Each steered front wheel of a spraying robot swings about a vertical pin, and 120 of these pins are needed a year. Datum: top face of the upper arm plate.

- Upper plate: 0 to 8 mm down. Lower plate: 48 to 56 mm down. Both have 12 mm reamed holes.
- Between them a steering knuckle turns on the pin in two plastic bushes of 12 mm bore. The middle of each bush is about 11 mm from the middle of the nearest plate.
- Worst side load: 3.8 kN at the lower plate, 3.2 kN at the upper.
- The pin must not fall out under vibration, and must come out with hand tools to change the bushes.
- Mud and water reach it.

A bolt with thread in the lower plate would wear the reamed hole and let the wheel wander. I make a shoulder pin whose plain shank, 11.97 mm thick and 56 mm long, bears in both plates.

The load bends it between plate and bush: 3,800 N × 11 mm = 41.8 N m, or about 250 MPa. That is beyond mild steel; hardened and tempered 42CrMo4 leaves a margin for harder knocks.

I turn it from hexagon bar, so the 19 mm head, 7 mm high, needs no milling. Below the shank a 7.8 mm groove gives the threading tool a run-out. The M10 end is 16 mm long with that groove, enough for a washer and a full lock nut, which holds without being pulled hard against the fork. Zinc plating keeps rust from the running surface.

The model, in FreeCAD:

```python
"""Pivot pin."""

import math

import FreeCAD as App
import Part
from FreeCAD import Vector

PLATE = 8
PIN_D = 12
PIN_HEAD, PIN_THREAD, PIN_RELIEF = (19, 7), (10, 16), (7.8, 2.5)  # across flats or diameter, and length
FORK = 40
PIN_GRIP = FORK + 2 * PLATE


def chamfered(profile):
    """A turned profile of (diameter, z) corners as points on the XZ plane; a third number chamfers the corner."""
    points, out = [Vector(p[0] / 2, 0, p[1]) for p in profile], []
    for k, p in enumerate(points):
        near = (points[k - 1], points[(k + 1) % len(points)])
        out += [p + (q - p).normalize() * profile[k][2] for q in near] if len(profile[k]) > 2 else [p]
    return out


def turned(profile):
    """A round piece about z."""
    points = chamfered(profile)
    half_section = Part.Face(Part.makePolygon(points + points[:1]))
    return half_section.revolve(Vector(0, 0, 0), Vector(0, 0, 1), 360)


def hexagon(across, low, high):
    radius = across / 2 / math.cos(math.radians(30))
    points = [Vector(radius * math.cos(math.radians(60 * k)), radius * math.sin(math.radians(60 * k)), low) for k in range(6)]
    return Part.Face(Part.makePolygon(points + points[:1])).extrude(Vector(0, 0, high - low))


def shoulder_pin(d, grip, thread, relief):
    return [(0, 0), (d - 0.03, 0), (d - 0.03, -grip, 0.5), (relief[0], -grip), (relief[0], -grip - relief[1]), (thread[0], -grip - relief[1]), (thread[0], -grip - thread[1], 1), (0, -grip - thread[1])]


PIVOT_PIN = shoulder_pin(PIN_D, PIN_GRIP, PIN_THREAD, PIN_RELIEF)


def make_pivot_pin():
    head = hexagon(PIN_HEAD[0], 0, PIN_HEAD[1])
    return head.fuse(turned(PIVOT_PIN)).removeSplitter()


result = make_pivot_pin()
Part.show(result)
```
